- This cover closes the round service opening of a robot's wrist and carries the lamp that shows the robot's state.
- Datum: the opening's face and centre. Opening Ø158; eight M4 threads on Ø174, evenly spaced, with the lamp's side midway between two of them; a flat gasket, 0.85 mm thick when squeezed.
- The motor's tail rises 34 mm out of the opening, near its centre, with cables beside it.
- Lamp: Ø24 head, M12 × 1 tail; its plug, Ø9, ends 22 mm behind the seat. It must point straight up when the tool points down, which is 38° from the opening's axis. Its seat lies 68 mm off centre and 70 mm above the face.
- Beside it, facing the same way, a second M12 port with a plug of Ø18.
- IP67, hosed down, touched by people. 800 a year.

The lamp sets the height, not the motor. Its seat is 70 mm up and far off centre, so the dome rises to 87 mm with a full shoulder, and a slanted flat cuts the corner where lamp and plug stand. Under this flat 6 mm of metal is left for the M12 threads, and each seat is spot-faced to 25 mm. The second port stands 18 mm across and 13 mm up the flat from the lamp, which leaves 1.2 mm between the two heads. Toward the dome's middle its spot face runs out 12 mm from the port's centre, where the Ø18 plug needs 9 mm; a crown cast 1 mm low takes 2 mm, and 10 mm is still enough. At 14 mm across and 17 mm up, the seat would run out at 8.5 mm even under a true crown, and the plug couldn't seal.

A deep shell with a local thick spot suits sand casting at 800 a year; a pressed sheet would need a welded boss. A356 is light on the end of an arm and takes the threads.

The crown is 4.5 mm thick. The eight screws stand in pairs in four recesses, so no heads stick out where hands touch. The hollow is drawn in all round to clear these recesses and tapers by 4° for the core, which leaves about 5 mm of wall behind them, but 15 to 19 mm between them. These four thick corners must be fed from the rim when the cover is cast, or they may shrink and leak. Rim, screw seats and ports are milled, the rest is painted as cast.

The model, in build123d:

```python
"""Wrist cover. z = 0 is its rim, which lies 0.85 mm above the opening's face, on the squeezed gasket."""

import math
from collections import namedtuple
from build123d import *

STOCK, CAST_FILLET = 3, 3  # left on cast faces that are machined; in cored corners
SQUEEZED = 0.85
CLEAR = {3: 3.4, 4: 4.5, 5: 5.5, 6: 6.6, 8: 9, 10: 11, 16: 18}
COUNTERBORE = {3: 6, 4: 8, 5: 10, 6: 11, 8: 14}
UP, DOWN = (Align.CENTER, Align.CENTER, Align.MIN), (Align.CENTER, Align.CENTER, Align.MAX)


def cos(angle):
    return math.cos(math.radians(angle))


def sin(angle):
    return math.sin(math.radians(angle))


def frame(origin, z, x):
    return Plane(origin, x_dir=x, z_dir=z).location


def ring(pcd, count, z=0, start=None):
    """Places on a bolt circle, astride the x axis unless a start angle is given."""
    start = 180 / count if start is None else start
    return [Pos(pcd / 2 * cos(start + 360 * k / count), pcd / 2 * sin(start + 360 * k / count), z) for k in range(count)]


RIM = 16
COVER_WALL = 4.5
COVER_LUG = 6
SPOT_DEPTH = 1.6
SCALLOP, SCALLOP_INSET = 22, 3  # recesses for the screws: width, middle from the edge
Dome = namedtuple("Dome", "radius height full count m group start")
WRIST_DOME = Dome(95, 87, 0.98, 8, 4, 2, -22.5)
WRIST_BALL = (0, 7, 4)
WRIST_LID = frame(WRIST_BALL, (0, cos(52), sin(52)), (1, 0, 0)) * Pos(0, 0, 12)
LAMP_SEAT = Pos(0, 4, 111)  # on the cover's flat top, in the wrist's frame: its z points up when the tool points down, and WRIST_LID is the opening in it
BLANK_SEAT = LAMP_SEAT * Pos(18, 13)  # clear of the lamp's head, and far enough from the crown's edge for a full seat
LAMP_SPOT = 25


def sink(places, d, depth, above=0):
    """Flat-bottomed holes, from each place down."""
    with Locations(*[at * Pos(0, 0, above) for at in places]):
        Cylinder(d / 2, depth + above, align=DOWN, mode=Mode.SUBTRACT)


def on(at, places):
    return [at * p for p in places]


def creases(part):
    """Edges in which two curved faces meet."""
    curved = [f.edges() for f in part.faces() if f.geom_type != GeomType.PLANE]
    return [e for e in part.edges() if sum(any(e.is_same(x) for x in edges) for edges in curved) == 2]


def lofted(sections):
    with BuildPart() as part:
        loft(sections)
    return part.part


def cast(skin, hollows):
    add(skin)
    for hollow in hollows:
        add(hollow, mode=Mode.SUBTRACT)


def dome_screws(dome):
    return ring(2 * dome.radius - RIM, dome.count, start=dome.start)


def crown(radius, height, full, skirt):
    with BuildPart() as part:
        with BuildSketch(Plane.XZ):
            with BuildLine():
                Polyline((0, height), (0, -skirt), (radius, -skirt))
                Bezier((radius, -skirt), (radius - 3, full * height), (0.9 * full * radius, height), (0, height))
            make_face()
        revolve(axis=Axis.Z)
    return part.part


def recess_along(points, height):
    """The recess in a cover's shoulder in which a group of screws stands, along the arc through three points."""
    sections = []
    for z, grow in ((COVER_LUG + SPOT_DEPTH, 0), (height + 2, height * sin(3))):
        with BuildSketch(Plane.XY.offset(z)) as section:
            with BuildLine(mode=Mode.PRIVATE):
                way = ThreePointArc(*points)
            SlotArc(way, SCALLOP + 2 * grow)
        sections.append(section.sketch.face())
    return lofted(sections)


def scallop(radius, height, arc):
    return recess_along([((radius - SCALLOP_INSET) * cos(a), (radius - SCALLOP_INSET) * sin(a)) for a in (0, arc / 2, arc)], height)


def dome_room(dome, ports):
    with BuildPart() as room:
        add(crown(dome.radius - COVER_WALL, dome.height - COVER_WALL, dome.full, STOCK + 2))
        with Locations((0, 0, -STOCK - 1)):
            Cone(dome.radius - RIM - 2, dome.radius - RIM - 2 - (dome.height + 4) * sin(4), dome.height + 4, align=UP, mode=Mode.INTERSECT)
        fillet(creases(room.part), 2 * CAST_FILLET)
        if ports:  # metal for their threads
            split(bisect_by=Plane(ports[0]).offset(-6), keep=Keep.BOTTOM)
    return room.part


def dome_skin(dome, ports):
    with BuildPart() as skin:
        add(crown(dome.radius, dome.height, dome.full, STOCK))
        recess = scallop(dome.radius, dome.height, (dome.group - 1) * 360 / dome.count)
        with PolarLocations(0, dome.count // dome.group, dome.start):
            add(recess, mode=Mode.SUBTRACT)
        if ports:
            split(bisect_by=Plane(ports[0]).offset(SPOT_DEPTH), keep=Keep.BOTTOM)
    return skin.part


def machine_cover(screws, m):
    split(bisect_by=Plane.XY)
    sink(on(Pos(0, 0, COVER_LUG), screws), COUNTERBORE[m], 0, 3)
    sink(screws, CLEAR[m], 0, COVER_LUG)


WRIST_PORTS = on((WRIST_LID * Pos(0, 0, SQUEEZED)).inverse(), [LAMP_SEAT, BLANK_SEAT])
dome = WRIST_DOME
ports = WRIST_PORTS
spot = LAMP_SPOT

with BuildPart() as cover:
    cast(dome_skin(dome, ports), [dome_room(dome, ports)])
    machine_cover(dome_screws(dome), dome.m)
    if ports:
        sink(ports, spot, 0, 16)
        sink(ports, 12, 14)

result = cover.part
```
